A double-acting piston with its rod drives two levers in an air gripper, at 150 cycles a minute, so it should be light. Yearly need: 3,000. Positions are from the rear stop, with the piston against it.

- Bore 16 mm, ending at 14.45. Stroke 3.15.
- Rod hole 8 mm, from 14.45 to 20.5. Its O-ring lies between 16.3 and 18.3, with an inner diameter of 7.5 when fitted. The rod enters through it from the rear.
- Air enters the bore between 0 and 2, and again between 9.2 and 10.8.
- The piston carries an O-ring of 1.5 mm cord, a split magnet ring 15 x 10 x 2.5 and a bumper ring 12 x 7.4 x 2, which meets the bore's end.
- Two lever forks, together 4 mm thick, work on a roller 3 mm across and 7.8 long at 34.9. They sweep 3.6 mm behind its centre.
- Thrust 141 N at 0.7 MPa. The air may be damp.

Damp air and a sliding rod seal call for stainless. Type 303 turns easily, and piston and rod are one piece. The rod is ground to 7.93 mm where it runs in the hole.

A boss 8 mm across and 1.5 mm long touches the rear stop, so air can spread behind the piston. The O-ring groove leaves 1.3 mm for the cord, a light squeeze of 13%.

To save mass the rod is drilled 6.2 mm wide and 20 mm deep from behind, then waisted to 4 mm. The waist carries 141 / 12.6 = 11 MPa, and the wall under the bumper about the same. The ground length ends at 21 mm, so it fills the rod hole at both ends of the stroke.

The fork slot is 4.2 mm wide and reaches 4 mm behind the roller, which clears the sweep. Its floor ends on the waist's slope at 7.3 mm across, so the floor's corners pass inside the 7.5 mm seal.

The part in build123d (millimetres):

```python
"""Piston."""

from math import asin, degrees, radians, tan
from build123d import *

EDGE = 0.25  # broken edges
PIN_PRESS = 0.02
SLOT_T = 4.2
GAP_CLOSED = 14.9
TRAVEL = 3
FINGER_T = 5
PIVOT_X = (GAP_CLOSED + FINGER_T + TRAVEL) / 2  # also the lever's inner arm
PIVOT_Y, OUTER_ARM = 45.5, 11
SWING = degrees(asin(TRAVEL / 2 / OUTER_ARM))
STROKE = 2 * PIVOT_X * tan(radians(SWING))
BORE, ROD_D = 16, 8
ROD_PLAY = 0.07  # the rod is ground h6; the hole's anodising takes up 0.025, which leaves 0.04 to 0.075
GLAND_W = 2
SLIDING_GLAND_H = 1.3  # piston and rod seals of 60 Shore A are squeezed 13%, so that 0.1 MPa moves them
PISTON_GLAND_D = BORE - 2 * SLIDING_GLAND_H
CAP_END_Y, SEAT_ANGLE = 9, 30  # the rear stop, from the gripper's rear face; the slope of the waist's ends and the nose
PISTON_D, BOSS_D, BOSS_L, LAND = 15.9, 8, 1.5, 1.1
MAGNET_BORE = 10
MAGNET_L = 2.5
BUMPER_D, BUMPER_BORE, BUMPER_L = 12, 7.4, 2
HOLLOW_D, HOLLOW_DEPTH = 6.2, 20  # lightens the rod
WAIST_D, WAIST_Z = 4, 21  # so does a waist ahead of its ground length, with slopes that pass the seal
WAIST_END = 31.5  # the rod's slot runs out on the front slope, so that its floor passes within the seal's bore
PIN_D = 3
ROD_PAST = 3.2
ROD_SLOT_BELOW = 4
NOSE_L = 0.9  # leads the rod into its seal
GLAND_Z = BOSS_L + LAND
MAGNET_Z = GLAND_Z + GLAND_W + LAND
BUMPER_Z = MAGNET_Z + MAGNET_L + LAND
PIN_Z = PIVOT_Y - STROKE / 2 - CAP_END_Y
PISTON_L = PIN_Z + ROD_PAST
WAIST_SLOPE_L = (ROD_D - ROD_PLAY - WAIST_D) / 2 / tan(radians(SEAT_ANGLE))


def facing(way, points):
    """Places for holes that enter a face with that normal."""
    return Locations(*[Plane(origin=p, z_dir=way).location for p in points])


def turned(*corners):
    """Half section of a round piece, from (diameter, z) corners."""
    with BuildSketch(Plane.XZ) as section:
        Polygon(*[(d / 2, z) for d, z in corners], align=None)
    return section.sketch


gland_d, rod = PISTON_GLAND_D, ROD_D - ROD_PLAY
with BuildPart() as piston:
    revolve(turned(
        (0, 0), (BOSS_D, 0), (BOSS_D, BOSS_L), (PISTON_D - 2 * EDGE, BOSS_L), (PISTON_D, BOSS_L + EDGE),
        (PISTON_D, GLAND_Z), (gland_d, GLAND_Z), (gland_d, GLAND_Z + GLAND_W), (PISTON_D, GLAND_Z + GLAND_W),
        (PISTON_D, MAGNET_Z - EDGE), (PISTON_D - 2 * EDGE, MAGNET_Z),
        (MAGNET_BORE, MAGNET_Z), (MAGNET_BORE, MAGNET_Z + MAGNET_L), (BUMPER_D, MAGNET_Z + MAGNET_L),
        (BUMPER_D, BUMPER_Z), (BUMPER_BORE, BUMPER_Z), (BUMPER_BORE, BUMPER_Z + BUMPER_L), (rod, BUMPER_Z + BUMPER_L),
        (rod, WAIST_Z), (WAIST_D, WAIST_Z + WAIST_SLOPE_L), (WAIST_D, WAIST_END - WAIST_SLOPE_L), (rod, WAIST_END),
        (rod, PISTON_L - NOSE_L), (rod - 2 * NOSE_L * tan(radians(SEAT_ANGLE)), PISTON_L), (0, PISTON_L)), Axis.Z)
    with facing((0, 0, -1), [(0, 0, 0)]):
        Hole(HOLLOW_D / 2, HOLLOW_DEPTH)
    with Locations((0, 0, PIN_Z - ROD_SLOT_BELOW)):
        Box(ROD_D, SLOT_T, ROD_SLOT_BELOW + ROD_PAST, align=(Align.CENTER, Align.CENTER, Align.MIN), mode=Mode.SUBTRACT)
    with facing((0, 1, 0), [(0, 0, PIN_Z)]):
        Hole((PIN_D - PIN_PRESS) / 2)

result = piston.part
```
